A hose connection for the cold plate of a laser chiller; each plate has an inlet and an outlet, so we need 4,000 a year.

It stands square on the plate's aluminium lid, which is 2 mm thick there and has a 9 mm hole. The lid goes through a vacuum brazing furnace. Nothing may stick out below it, because the water channel begins there. A heat sink ends 15 mm from the hole's centre.

The hose is braided silicone, 9.5 mm bore and 15 mm outside, held by an ear clamp 7 mm wide. It is pushed on by hand. Coolant, distilled water with or without 20% glycol, flows at 2 l/min and 5 to 45 °C. The leak test is at 1.5 bar. Keep at least 6 mm of clear bore, and no copper or brass in the water.

Since the lid is aluminium and passes through a brazing furnace, I turn the barb from 6061 bar and braze it on in the same run. That also keeps copper and brass out of the water.

An 8.9 mm pilot, 2 mm long, centres it in the 9 mm hole and ends flush with the lid's underside. A 15 mm collar, 3 mm thick, seats on the lid and stops the hose at its full outside diameter.

The shank is 9.5 mm, the hose's own bore, and 12 mm long, so the 7 mm clamp sits wholly between collar and ridge. The ridge, 10.6 mm, stretches the hose by 1.1 mm and holds it against 0.15 × π/4 × 10.6² = 13 N at the leak test. From there the end tapers to 8.8 mm, so the hose starts by hand.

The 6.5 mm bore exceeds the 6 mm asked and leaves a wall of 1.15 mm at the tip.

The model, in CadQuery:

```python
"""Barb."""

import cadquery as cq

HOSE_ID = 9.5
BORE = 6.5
BARB_L, RIDGE_Z, RIDGE_D, TIP_D, COLLAR_D, COLLAR_H, PILOT_D, PILOT_L = 19, 12, 10.6, 8.8, 15, 3, 9, 2


def turned(*profile):
    """The (radius, z) outline revolved about z."""
    return cq.Workplane("XZ").polyline(profile).close().revolve(360, (0, 0), (0, 1))


def barb(*root):
    """A hose barb from z = 0 up, on the (radius, z) outline of its root."""
    return turned((BORE / 2, root[0][1]), *root, (HOSE_ID / 2, 0), (HOSE_ID / 2, RIDGE_Z), (RIDGE_D / 2, RIDGE_Z),
                  (RIDGE_D / 2, RIDGE_Z + 1), (TIP_D / 2, BARB_L), (BORE / 2, BARB_L))


pilot = PILOT_D / 2 - 0.05

result = barb((pilot, -COLLAR_H - PILOT_L), (pilot, -COLLAR_H), (COLLAR_D / 2, -COLLAR_H), (COLLAR_D / 2, 0))
```
